In a drone's nose three battery packs lie on a tray. This part stops them from sliding forward, and stiffens the shell. Its rear face is at y 678; z is from the floor, x from the centre line.

The packs weigh 4.4 kg together, so 130 N at 3 g, and reach up to z 431. A foam pad of 80 x 100 lies between, centred at z 381. The tray is 4 thick with its top at z 326, and ends in a tab 60 wide.

The lower shell is 1.6 thick. Outside it is about 190 wide here and reaches down to z 293, narrowing forward. From z 392 to 410 a rubber lip 2 thick lies inside it, and above z 400 the shell is a hatch that swings up about a pin further forward, at y 765.

An airspeed sensor, 26 x 20, sticks to the front at z 340; its 2.5 mm lead comes from behind on the left. Rain that gets in must run aft.

A 130 N push through a soft pad is little for a plate held round its edge up to z 391, with the top 40 free: a strip 60 high that carried it all across 180 would see 4.6 N m, or 13 N/mm2, about a third of what birch plywood bears. So 6 mm plywood cut by laser is ample and gives a useful bond edge. It is varnished against damp.

The outline has a step. Up to z 391 it follows the shell, with 0.1 for epoxy at the front edge. Above that it stands 1.8 further in, backs the rubber lip and guides the hatch as it closes. It ends at z 431, level with the packs, so that the upper one is stopped over its full height.

The shell narrows forward, so the outline takes the smaller of the sections at the two faces; otherwise the front edge would foul. At the rear edge the gap thus grows to about 2.3, which thickened epoxy fills.

The tray's tab enters a slot 60.2 wide, filled with epoxy. A hole of 8 at x -76, z 375 passes the sensor's lead beside the packs. A half-round notch of radius 5 at the lowest point lets water run aft.

CAD program (CadQuery, mm):

```python
"""Nose frame. Stops all three packs forward.

Drawn flat: x is the drone's x, positive to the right, y is the height from the floor, and z runs aft from the front face, which is at the drone's y 684."""

import math
import cadquery as cq

POD_Z = 400  # widest line, where belly and hatch meet
BOND = 0.1  # epoxy line
FIT = 0.2  # on the width of the tray's tab in its slot
THICK_PLY = 6
POD_WALL = 1.6
POD_DRAFT = 3  # both halves lean in from the widest line
REAR_Y = -313
COWL_Y = -185
CONE_Y = 740
NOSE_Y = 802
POD_ROWS = [(REAR_Y, 114, 307, 481, 3.2, 3.3), (-250, 125, 291, 492, 4.3, 3.4), (COWL_Y, 134, 277, 496, 5, 3.5), (-60, 143, 260, 502, 3.5, 3.6), (95, 146, 254, 511, 2.5, 3.6),
            (220, 146, 254, 529, 2.5, 3.6), (400, 142, 257, 550, 2.6, 3.6), (540, 127, 267, 540, 2.5, 3.5), (660, 101, 288, 502, 2.3, 3.3), (CONE_Y, 68, 323, 463, 2.2, 2.7),
            (783, 37, 358, 434, 2, 2.1), (NOSE_Y, 9, 391, 409, 2, 2)]
SEAL_T = 2
SEAL_Z = (392, 410)
TRAY_Z = 322
TRAY_T = 4
TRAY_TAB = 60
PACK = (71, 184, 61)
PACK_Y = 584
AVIONICS_PACK = (72, 184, 44)
PACK_PAD = 2
NOSE_FRAME_Y = PACK_Y + PACK[1] / 2 + PACK_PAD
DRAIN_D = 8


def sin(a):
    return math.sin(math.radians(a))


def cos(a):
    return math.cos(math.radians(a))


def blend(rows, at):
    """The row at any station, on curves that pass through the given rows and never overshoot them."""
    k = min(max(sum(r[0] <= at for r in rows) - 1, 0), len(rows) - 2)

    def rate(j, i):
        return (rows[j + 1][i] - rows[j][i]) / (rows[j + 1][0] - rows[j][0])

    def slope(j, i):
        p, q = rate(max(j - 1, 0), i), rate(min(j, len(rows) - 2), i)
        return 2 * p * q / (p + q) if p * q > 0 else 0

    h = rows[k + 1][0] - rows[k][0]
    t = (at - rows[k][0]) / h
    return [(1 + 2 * t) * (1 - t) ** 2 * rows[k][i] + t * (1 - t) ** 2 * h * slope(k, i) + t * t * (3 - 2 * t) * rows[k + 1][i] + t * t * (t - 1) * h * slope(k + 1, i)
            for i in range(1, len(rows[0]))]


def pod_point(y, angle, inset):
    """The point at that angle round the section, so far inside the surface."""
    def at(y, angle):
        half, bottom, top, above, below = blend(POD_ROWS, y)
        n, high = (above, top - POD_Z) if sin(angle) >= 0 else (below, POD_Z - bottom)
        r = (abs(cos(angle)) ** n + abs(sin(angle)) ** n) ** (-1 / n)
        z = high * r * sin(angle)
        return cq.Vector((half - abs(z) * sin(POD_DRAFT)) * r * cos(angle), y, POD_Z + z)

    normal = (at(y + 0.5, angle) - at(y - 0.5, angle)).cross(at(y, angle + 0.01) - at(y, angle - 0.01)).normalized()
    across = cq.Vector(normal.x, 0, normal.z)
    return at(y, angle) - across * (inset / across.dot(across))


PACK_TOP = TRAY_Z + TRAY_T + PACK[2] + AVIONICS_PACK[2]


def frame_outline(y, low, high, more=0.0):
    def point(angle):
        pair = [pod_point(y + dy, angle, POD_WALL + BOND + more) for dy in (0, THICK_PLY)]
        return min((p.x for p in pair), key=abs), POD_Z + min((p.z - POD_Z for p in pair), key=abs)

    points = [point(360 * k / 64) for k in range(64)]
    points.append(points[0])
    outline = cq.Workplane("XY").moveTo(*points[0])
    for middle, end in zip(points[1::2], points[2::2]):
        outline = outline.threePointArc(middle, end)
    band = cq.Workplane("XY").box(400, high - low, THICK_PLY, centered=(True, False, False)).translate((0, low, 0))
    return outline.close().extrude(THICK_PLY).intersect(band)


def under_hatch(y, high, low=200):
    """A frame that is bonded in the belly, and higher up backs the seal and so guides the hatch."""
    step = SEAL_Z[0] - 1
    return frame_outline(y, low, step).union(frame_outline(y, step - 1, high, SEAL_T - 2 * BOND))


def tray_slot(wide, z):
    """As narrow as the laser cuts; epoxy fills it."""
    return (
        cq.Workplane("XY")
        .box(wide + FIT, BOND + 0.75 * THICK_PLY, THICK_PLY, centered=(True, False, False))
        .translate((0, z - BOND, 0))
    )


def disc(d, at):
    return cq.Workplane("XY").moveTo(*at).circle(d / 2).extrude(THICK_PLY)


def limber(y):
    """Lets what is spilt run on to a drain."""
    return disc(DRAIN_D + 2, (0, pod_point(y, -90, POD_WALL).z))


result = (
    under_hatch(NOSE_FRAME_Y, PACK_TOP)
    .cut(tray_slot(TRAY_TAB, TRAY_Z))
    .cut(disc(8, (-PACK[0] - 5, POD_Z - 25)))
    .cut(limber(NOSE_FRAME_Y + THICK_PLY))
)
```
